- Job: keep the air under a small pipette piston from leaking past it. The pipette has eight channels and doses down to 0.5 µL, so the seal must not shift when the piston reverses.
- Piston: polished steel, 1.0 mm across, greased with PFPE, moving 16.5 mm. Its full diameter always reaches at least 2.9 mm below the seat's floor.
- Seat: a round recess 4.1 mm across and 1.2 mm high, closed above by a flat face with a 1.3 mm hole. Below its floor a pocket, 3.1 mm across, goes 1.6 mm deeper.
- Drag: one motor moves all eight pistons, so aim for no more than about 0.5 N of breakaway each.
- Life: about 250,000 doses in five years, and five autoclave cycles at 121 °C.
- Quantity: 40,000 a year.

Holding still and sealing with little drag are split between two zones of one rubber piece.

- **Flange:** 1.5 mm thick in a 1.2 mm seat, so it is clamped by 20%. A loose seal would travel with the piston at each reversal and take volume from the dose. At 3.9 mm across it has 0.1 mm on each side to spread into.
- **Lip:** only a band about 0.35 mm high touches the piston. Its 0.86 mm bore is stretched by 0.14 mm, or 16%. The bore above it is 1.2 to 1.4 mm and stays clear, which keeps the drag low; the 0.5 N is still to be measured.
- **Skirt:** it carries the lip 1.3 mm below the flange, in the free pocket, so the clamping doesn't squeeze the lip. Its wall is about 0.85 mm.
- **Material and process:** FKM stands 121 °C steam and PFPE grease. It is pressed in a shut mould that parts on the flange. The bore never widens on its way down, so one pin forms it and draws out upward.

The part in OpenSCAD (millimetres):

```openscad
// Piston seal. A clamped flange, and a skirt whose lip runs on the piston in PFPE grease. Origin in the middle of the flange.

$fn = 96;

seal_d = 3.9;
seal_t = 1.5;
skirt_d = 3;
skirt_l = 1.3;
lip_bore = 0.86;  // only the lip grips the piston, with about 1 N

half = seal_t / 2;
lip = lip_bore / 2;
end = -half - skirt_l;

// A profile of (r, z) points, revolved about Z.
module turned(points) {
    rotate_extrude()
        polygon(points);
}

turned([
    [0.7, half],
    [0.6, end + 0.5],
    [lip, end + 0.25],
    [lip, end],
    [skirt_d / 2 - 0.08, end],
    [skirt_d / 2, -half],
    [seal_d / 2, -half],
    [seal_d / 2, half]
]);
```
